When power fails, this part rises 2.5 mm and stops a toothed disc on a robot joint's rotor. It slides in a hardened bush, 4 mm in bore and 12 mm long, set flush with a deck over a blind hole 14 mm deep; the disc turns 6 to 7.5 mm above the deck, its teeth end 2.2 mm short of the bush's axis, and one can strike with an estimated 1 kN. A spring of 5.5 mm outside diameter lifts it from the deck, a solenoid's rod only pushes it back down, to no more than 5.5 mm above the deck, and each arm has six, so 24,000 are needed a year.

The teeth miss a 4 mm pin: its edge is 2 mm from the axis and they end at 2.2 mm. So the pin has an 8 mm head, which overlaps them by 1.8 mm and also holds the spring. The head is 2 mm high. Pushed down, its top is at 5.3 mm, clear of the disc; raised, it spans 5.8 to 7.8 mm and covers the tooth's full thickness. Its edge is square, since a chamfer would let a tooth knock it down.

The shank is 17 mm long, so 11 mm stay in the bush when the pin is up. A blow of 1 kN, 6.75 mm above the bush, bends the 3.94 mm shank, weakened by its flat, with 1,000 × 6.75/5.5 = 1,230 MPa. That calls for 42CrMo4 hardened to 50 HRC; the blow itself is still to be tested.

The pin is turned, and shank and flat are ground. The 0.27 mm flat lets air out of the blind hole, which would otherwise slow the pin.

The model, in CadQuery:

```python
"""Brake pin. z = 0 is the underside of its head, 3.3 mm above the deck when pushed down and 5.8 mm when raised. Its long shank runs in a hardened bush. The head's edge is square, so that no tooth knocks it back; a flat on the shank vents the hole."""

import cadquery as cq

LEAD_IN = 0.4
PIN_D = 4
PIN_SHANK = 17
PIN_HEAD = 8
PIN_HEAD_H = 2
PIN_FLAT = 1.7

head = cq.Workplane("XY").circle(PIN_HEAD / 2).extrude(PIN_HEAD_H)
flat = (
    cq.Workplane("XY", origin=(PIN_FLAT + 1, 0, -1))
    .rect(2, PIN_D)
    .extrude(-PIN_SHANK)
)

pin = (
    cq.Workplane("XY")
    .circle((PIN_D - 0.06) / 2)
    .extrude(-PIN_SHANK)
    .faces("<Z")
    .chamfer(LEAD_IN)
    .union(head)
    .cut(flat)
)

result = pin
```
